- Four blocks guide a sprung stripper in a press die, one near each corner. Each holds a bush that slides on a fixed 20 mm pin, 40 times a minute.
- Datum: the pin's axis, and the face of the stripper's steel carrier, 31 mm thick.
- Bush: 30 mm outside, 30 mm long, starting at the carrier. It is bonded while on its pin.
- A clamping pad on the same carrier is 30 mm high and presses 1.2 mm strip onto a flat lower die. When strip fills only part of the die, the blocks must keep the carrier level, yet they must not take the load off a full strip.
- Worst case: all 32 kN of spring force on one block.
- The carrier's edges lie 25 mm outboard of the axis and at least 50 mm beyond it lengthwise.
- Clear space from the axis: 54 mm lengthwise, 35 mm across.
- Slugs and oil get in between. Four blocks a year.

The height does two jobs. At 31 mm the block stands 1 mm above the pad, so a full 1.2 mm strip is clamped with 0.2 mm still open under the block. If strip is missing on one side, the carrier can tip only until the block lands. All the blocks are ground to height as a set.

In plan it is 100 x 50 mm, which reaches the carrier's outboard edge without overhanging. Even 32 kN on one block, over about 3,300 mm2 of face, is only 10 MPa. Hardened D2 is there for the slugs, which would dent a soft face.

The bush seat is 30.05 mm, 0.05 mm over the bush for the bond. Four M8 screws sit in 10 mm deep counterbores, so no head touches the lower die. Two 6 mm dowels bring the block back to its place. The screw pattern is uneven, so the block cannot be fitted end for end. It is milled and drilled before hardening, then ground.

The part in CadQuery (millimetres):

```python
"""Guide block."""

import cadquery as cq

CHANNEL_DEPTH = 1
PLATE_R = 2
EDGE = 1
PAD_T = 30
LINER_BOND = 0.05
DOWEL_SLIP = 0.015
LINER_D = 30
GUIDE_BLOCK = (100, 50, PAD_T + CHANNEL_DEPTH)
GUIDE_BLOCK_SCREWS = [(-38, 13.5), (38, 13.5), (-27, -13.5), (31, -13.5)]
GUIDE_BLOCK_DOWELS = [(-37, -1), (27, 1)]
INSERT_SEAT = 10
CLEARANCE = {4: 4.5, 6: 6.6, 8: 9, 10: 11, 16: 17.5}
COUNTERBORE = {4: 8, 6: 11, 8: 14, 10: 18}

length, width, height = GUIDE_BLOCK

result = (
    cq.Workplane("XY")
    .box(length, width, height, centered=(True, True, False))
    .edges("|Z")
    .fillet(PLATE_R)
    .faces("|Z")
    .edges()
    .chamfer(EDGE)
    .faces(">Z")
    .workplane(origin=(0, 0, 0))
    .pushPoints(GUIDE_BLOCK_SCREWS)
    .cboreHole(CLEARANCE[8], COUNTERBORE[8], INSERT_SEAT)
    .pushPoints(GUIDE_BLOCK_DOWELS)
    .hole(6 + DOWEL_SLIP)
    .pushPoints([(0, 0)])
    .hole(LINER_D + LINER_BOND)
)
```
